Under each rubber foot pad of a balancing board, a stiff part must pass the rider's weight to the frame and also work two foot switches. Positions in mm: x from the board's waist, y from its centre line, z from the axle line.

- Pad above: underside z = 23.5, with eight rubber pegs 4.4 across at (103, ±14), (125, ±55), (165, ±60), (208, ±14).
- Frame below: flat floor at z = 17.5. Clear recess x 91 to 216, y ±67.9, corners R45 toward the waist and R3 toward the wheel.
- Switch plungers: tops at z = 10, centred at (197.5, ±47.5), in 40 mm wells. Each well has a flat floor at z = 8.5, round a 24.5 mm hole for the plunger. They must travel 2 mm and then carry no more load.
- Load: 1275 N from one foot, three times that in a shock.
- The pad's rubber and the plungers provide the return force.
- 200,000 a year.

The part has to move for the switches and then stand solid for the rider. I make it rock. A heel rib at x = 96 touches the floor at rest, and the other ribs are cut back on a slope that reaches 2 mm at the plungers, 101.5 mm away. After 1.1° they lie flat on the floor, and the weight goes straight into the frame.

Over the two wells the ribs find no floor. With ribs alone, each outer corner, about 35 x 37 mm, hangs free beyond the ribs at x = 177 and y = ±27. An evenly spread shock puts 3 x 1275 x 35 x 37 / (118 x 129) = 325 N on it. If each of the two ribs holds half, the bending moment is 163 x 17.5 = 2850 N mm on a skin of 37 x 2² / 6 = 25 mm³: about 115 MPa, where ABS yields near 40. The corner also sags and goes on pressing the plunger. So each stub has a round skirt about it, 27 mm inside and 1.2 mm thick at the tip, that ends 2 mm above the well's floor, at z = 10.5, on the same slope as the ribs. It lands together with them and carries the corner: 325 N on a tip of π x 28.2 x 1.2 = 106 mm² is 3 MPa. Outside the skirt, the skin reaches at most 8 mm past a support. The shock's 0.25 N/mm² bends it there with 0.25 x 8² / 2 = 8 N mm on each mm of width, or 12 MPa, and with less inside the skirt.

The plate is 2 mm ABS, moulded, with four ribs across and five along, 1.2 mm thick at the root. Its outline is 118 x 129 mm, which keeps it clear of the recess while it tips.

Two stubs reach down to z = 10, where the plungers begin. They are 16 mm across at the tip and hollow, with walls of about 2 mm, so that they do not leave thick lumps that sink on cooling.

Eight 4 mm holes grip the 4.4 mm pegs, so pad and plate go in as one unit without screws.

The part in CadQuery (millimetres):

```python
"""Pad plate. Rocks on its heel rib; the rider's weight lays its tapered ribs and skirts flat on the frame, and the stubs work the plungers."""

import math
import cadquery as cq

WALL = 2.5
DRAFT = 1
DECK_Z = 26
PAD_IN, PAD_OUT, PAD_HALF, PAD_NOSE_R, PAD_HEEL_R = 88, 219, 71, 48, 6
PAD_UNDER = DECK_Z - WALL
PEGS = [(x, way * y) for x, y in ((103, 14), (125, 55), (165, 60), (208, 14)) for way in (1, -1)]
PEG_D = 4
PLATE_T = 2
PLATE_INSET = 6.5
PLATE_RIB = 1.2
PEDAL_TRAVEL = 2
PLATE_RIBS_X, PLATE_RIBS_Y, HEEL_X = (114, 135, 156, 177), (-45, -27, 0, 27, 45), 96
STUB_D, STUB_Z = 16, 10
SKIRT_D = 27  # inside, at the tip; it clears the plunger's hole
FRAME_WALL = 3
FLOOR_Z = 14.5
WELL_Z = 8.5  # the floor of the plungers' wells
SWITCHES = [(197.5, way * 47.5) for way in (1, -1)]


def slope(degrees):
    return math.tan(math.radians(degrees))


def posts(spots, d, z0, z1, draft):
    """Round posts, d across at z0, that grow by the draft toward z1."""
    height = z1 - z0
    cones = [
        cq.Solid.makeCone(d / 2, d / 2 + height * slope(draft), height, cq.Vector(x, y, z0))
        for x, y in spots
    ]
    return cq.Workplane(obj=cq.Compound.makeCompound(cones))


def pad_outline(grow=0):
    return (
        cq.Sketch()
        .push([((PAD_IN + PAD_OUT) / 2, 0)])
        .rect(PAD_OUT - PAD_IN + 2 * grow, 2 * (PAD_HALF + grow))
        .reset()
        .vertices("<X")
        .fillet(PAD_NOSE_R + grow)
        .reset()
        .vertices(">X")
        .fillet(max(PAD_HEEL_R + grow, 1.5))
        .reset()
    )


under, floor = PAD_UNDER - PLATE_T, FLOOR_Z + FRAME_WALL
rise = PEDAL_TRAVEL / (SWITCHES[0][0] - HEEL_X)
rib_h = under - floor
downward = cq.Plane(origin=(0, 0, under), xDir=(1, 0, 0), normal=(0, 0, -1))


def wedge(z):
    """The room under the plate, above a slope that starts at z on the heel."""
    return (
        cq.Workplane("XZ")
        .polyline([(HEEL_X, z), (PAD_OUT, z + rise * (PAD_OUT - HEEL_X)), (PAD_OUT, under), (HEEL_X, under)])
        .close()
        .extrude(PAD_HALF, both=True)
    )


ribs_x = (
    cq.Workplane(downward)
    .pushPoints([(x, 0) for x in PLATE_RIBS_X])
    .rect(PLATE_RIB, 2 * PAD_HALF)
    .extrude(rib_h, taper=DRAFT)
)
ribs_y = (
    cq.Workplane(downward)
    .pushPoints([((HEEL_X + PAD_OUT) / 2, y) for y in PLATE_RIBS_Y])
    .rect(PAD_OUT - HEEL_X, PLATE_RIB)
    .extrude(rib_h, taper=DRAFT)
)
rib_limits = cq.Workplane(downward).placeSketch(pad_outline(-PLATE_INSET - 1)).extrude(rib_h, taper=DRAFT)
ribs = ribs_x.union(ribs_y).intersect(rib_limits).intersect(wedge(floor))

# they land on the wells' floors together with the ribs, and carry the outer corners
skirts = (
    posts(SWITCHES, SKIRT_D + 2 * PLATE_RIB, STUB_Z, under, DRAFT)
    .cut(posts(SWITCHES, SKIRT_D, STUB_Z, under, -DRAFT))
    .intersect(wedge(WELL_Z))
)

heel_rib = cq.Workplane(downward).center(HEEL_X, 0).rect(1.8, 52).extrude(rib_h, taper=DRAFT)
peg_holes = (
    cq.Workplane("XY", origin=(0, 0, floor))
    .pushPoints(PEGS)
    .circle(PEG_D / 2)
    .extrude(PAD_UNDER - floor)
)

result = (
    cq.Workplane("XY", origin=(0, 0, under))
    .placeSketch(pad_outline(-PLATE_INSET))
    .extrude(PLATE_T)
    .union(ribs)
    .union(skirts)
    .union(heel_rib)
    .union(posts(SWITCHES, STUB_D, STUB_Z, under, DRAFT))
    .cut(posts(SWITCHES, STUB_D - 2 * PLATE_T, STUB_Z + PLATE_T, PAD_UNDER, DRAFT))
    .cut(peg_holes)
)
```
